This is the second of four reduction steps in a micro servo, a compound gear that runs loose on a steel shaft. Heights count from its lower face.

- Shaft: 1.2 mm, hardened, turning slowly with the output.
- Driven by a 9-tooth pinion, module 0.22, 20°, on an axis 5.8 mm away, with teeth up to 1.6. Ratio about 4.8:1.
- Drives a 29-tooth wheel, module 0.3, 22.5°, on that same axis, from 1.7 to 3.8. Ratio about 3.2:1.
- Stands on a half ring of 1.7 to 2.5 mm radius.
- At 4.1 the output's hub stands on it, an annulus of 1.7 to 2.8 mm diameter, with pushes of 20 N.
- Room: 10.2 mm between walls; above 1.9 a fixed plate leaves a 3.96 mm hole round the shaft.
- 22 mN·m at stall, about 1,000 rpm, greased.
- 1,000,000 a year.

At stall the pinion's teeth carry 22 / 1.35 = 16 N, so the gear is moulded in PA6-GF30, with wheel and pinion in one shot.

The wheel has 43 teeth and is 9.88 mm across the tips, close to the full width of the room; its face is 1.4 mm. Its long tips keep the teeth in mesh when load takes up the play in the bores. The pinion has 9 teeth of module 0.3 and is 3.56 mm across, which clears the plate's hole by 0.2 mm. Its upper tooth ends are chamfered to let the next wheel slide in.

A smooth boss stands 0.1 mm above the teeth, so the output's hub turns on a plain face. The bore is 1.25 mm. That leaves a rim of 0.53 mm under the pinion's teeth, thinner than their 0.62 mm depth, which is a weak point to test.

Three gate wells lie under the wheel, inside the ring it runs on.

The part in CadQuery (millimetres):

```python
"""Second gear."""

from math import acos, cos, degrees, pi, radians, sin, tan
import cadquery as cq

FIT = 0.05  # a side, by which the pinion's chamfered blank stands over the tips of its teeth
GEAR_DECK = 15.3
SECOND_WHEEL = (43, 0.22, 20, -0.17, 9.88, 8.9)
SECOND_PINION = (9, 0.3, 22.5, 0.6, 3.56, 2.32)
THINNING = 0.05  # in modules
RUNNING = 0.05
WHEEL_GAP = 0.3
MOUTH = 0.1
FIRST_FACE = 0.7
SECOND_FACE = 1.4
THIRD_FACE = 2.1
THRUST_BOSS_H = 0.1
FIRST_Z = GEAR_DECK + 0.2
SECOND_Z = FIRST_Z + FIRST_FACE + WHEEL_GAP
THIRD_Z = SECOND_Z + SECOND_FACE + WHEEL_GAP
OUTPUT_Z = THIRD_Z + THIRD_FACE + WHEEL_GAP
GATE_WELL_D, GATE_WELL_DEPTH, GATES = 0.8, 0.1, 3
SECOND_GATE_R = 1.25
POT_SHAFT_D = 1.2


def polar(r, angle):
    return r * cos(radians(angle)), r * sin(radians(angle))


def tip_radius(toothing):
    return toothing[4] / 2


def root_radius(toothing):
    return toothing[5] / 2


def gear_plan(toothing):
    """Involute spur teeth with fully rounded roots, the first on +X; under the base circle the flanks are radial."""
    teeth, module, pressure_angle, shift, _, _ = toothing
    pressure, pitch = radians(pressure_angle), 360 / teeth
    base, root, tip = module * teeth / 2 * cos(pressure), root_radius(toothing), tip_radius(toothing)

    def roll(r):
        return acos(min(1, base / r))

    def half(r):
        return degrees((pi / 2 + 2 * shift * tan(pressure) - THINNING) / teeth + tan(pressure) - pressure - tan(roll(r)) + roll(r))

    # At the heel the root's arc runs into the flank without a corner.
    heel = root
    for _ in range(12):
        gap = radians(pitch / 2 - half(heel))
        heel = (root + heel * sin(gap) * tan((pi / 2 - gap - roll(heel)) / 2)) / cos(gap)
    foot = base if base > heel + 0.1 * module else heel
    # A pinion's flank curves too unevenly for one arc.
    flank = [[foot + part * (tip - foot) for part in arc] for arc in (((0, 0.1, 0.3), (0.3, 0.6, 1)) if teeth < 12 else ((0, 0.4, 1),))]

    plan = cq.Workplane("XY").moveTo(*polar(heel, -half(heel)))
    for middle in (k * pitch for k in range(teeth)):
        if foot > heel:
            plan = plan.lineTo(*polar(foot, middle - half(foot)))
        for _, mid, end in flank:
            plan = plan.threePointArc(polar(mid, middle - half(mid)), polar(end, middle - half(end)))
        plan = plan.threePointArc(polar(tip, middle), polar(tip, middle + half(tip)))
        for start, mid, _ in reversed(flank):
            plan = plan.threePointArc(polar(mid, middle + half(mid)), polar(start, middle + half(start)))
        if foot > heel:
            plan = plan.lineTo(*polar(heel, middle + half(heel)))
        plan = plan.threePointArc(polar(root, middle + pitch / 2), polar(heel, middle + pitch - half(heel)))
    return plan.close()


def mouth(d, size):
    """The cone that chamfers the mouth of a hole."""
    return cq.Workplane(obj=cq.Solid.makeCone(d / 2 + size, d / 2 - 0.1, size + 0.1))


def gate_places(radius, count=GATES):
    """The first gate lies on -Y."""
    return [polar(radius, 360 * k / count - 90) for k in range(count)]


def gate_wells(radius, count=GATES):
    well = cq.Solid.makeCone(GATE_WELL_D / 2, GATE_WELL_D / 2 - GATE_WELL_DEPTH, GATE_WELL_DEPTH)
    return cq.Workplane("XY").pushPoints(gate_places(radius, count)).eachpoint(lambda loc: well.moved(loc))


def pinion_teeth(toothing, height, lead_in):
    """The upper ends of the teeth are chamfered, so that the wheel slides into mesh."""
    return (
        cq.Workplane("XY")
        .circle(tip_radius(toothing) + FIT)
        .extrude(height)
        .faces(">Z")
        .edges()
        .chamfer(lead_in + FIT)
        .intersect(gear_plan(toothing).extrude(height))
    )


wheel = SECOND_WHEEL
pinion = SECOND_PINION
face = SECOND_FACE
height = OUTPUT_Z - SECOND_Z
shaft_d = POT_SHAFT_D
gate_r = SECOND_GATE_R

bore = shaft_d + RUNNING
result = (
    pinion_teeth(pinion, height - THRUST_BOSS_H, 2 * MOUTH)
    .union(cq.Workplane("XY").circle(root_radius(pinion) - 0.03).extrude(height))
    .union(gear_plan(wheel).extrude(face))
    .cut(cq.Workplane("XY").circle(bore / 2).extrude(height))
    .cut(mouth(bore, MOUTH))
    .cut(gate_wells(gate_r))
)
```
